The feeder shelf of a welding robot is a folded steel channel. It needs a plate on its front end, to bolt it to the elbow casting.

Heights count from the elbow axis. The casting has a milled pad, from about −9 to 85 high and 110 wide, with four M8 threads: 28 to each side of the middle, at heights 44 and 72. The channel is 120 wide outside, of 4 mm steel, and open below. Its top lies at 140 and its sides reach down to 36. Its front end meets the plate's rear face. The worst load is 200 N pressing down 274 behind that face. The bolt heads must fit between the channel's sides. We need 400 a year.

The load lies 274 + 8 = 282 mm behind the pad. 200 N there is 56 N m, which tries to peel the plate off the pad from the top. Tipping about the plate's lower edge, at height 30, each upper bolt pulls about 600 N.

That force reaches the channel's sides across 28 mm of plate. In a strip 50 wide and 8 thick it makes 600 × 28 / (50 × 8²/6) = 32 MPa, so 8 mm is ample for S235.

The plate is 132 wide and runs from 30 to 140. That leaves 6 mm outside the channel at both sides and below, for the fillet welds; the top is flush with the shelf. It is a plain laser-cut blank with 5 mm corners and four 9 mm clearance holes, so no machining is needed. It is tumbled, welded to the channel, and coated with it.

The model, in FreeCAD:

```python
"""Bracket plate, lying flat: x runs across, y is the height from the elbow axis, z the thickness."""

import FreeCAD as App
import Part
from FreeCAD import Vector

RISE = 200  # the elbow axis to the forearm's line
FEEDER_SHIFT = (14, 0, 36)  # the welding wire's line from the forearm's
CLEARANCE = {3: 3.4, 4: 4.5, 5: 5.5, 6: 6.6, 8: 9, 10: 11, 12: 13.5, 16: 18}  # ISO 273 holes


def grid(us, vs):
    return [(u, v) for u in us for v in vs]


def oblong(u0, u1, v0, v1, radius, thickness):
    """A plate from z = 0 with its upright edges rounded."""
    box = Part.makeBox(u1 - u0, v1 - v0, thickness, Vector(u0, v0, 0))
    upright = [e for e in box.Edges if e.BoundBox.ZLength > thickness / 2]
    return box.makeFillet(radius, upright)


FEEDER_PAD_SCREWS = grid((-28, 28), (44, 72))
SHELF = -96
BRACKET_PLATE = 8
thickness = BRACKET_PLATE
shape = oblong(-66, 66, 30, RISE + FEEDER_SHIFT[2] + SHELF, 5, thickness)
holes = [(CLEARANCE[8], FEEDER_PAD_SCREWS)]

for d, points in holes:
    for u, v in points:
        shape = shape.cut(Part.makeCylinder(d / 2, thickness + 2, Vector(u, v, -1)))

result = shape
Part.show(result)
```
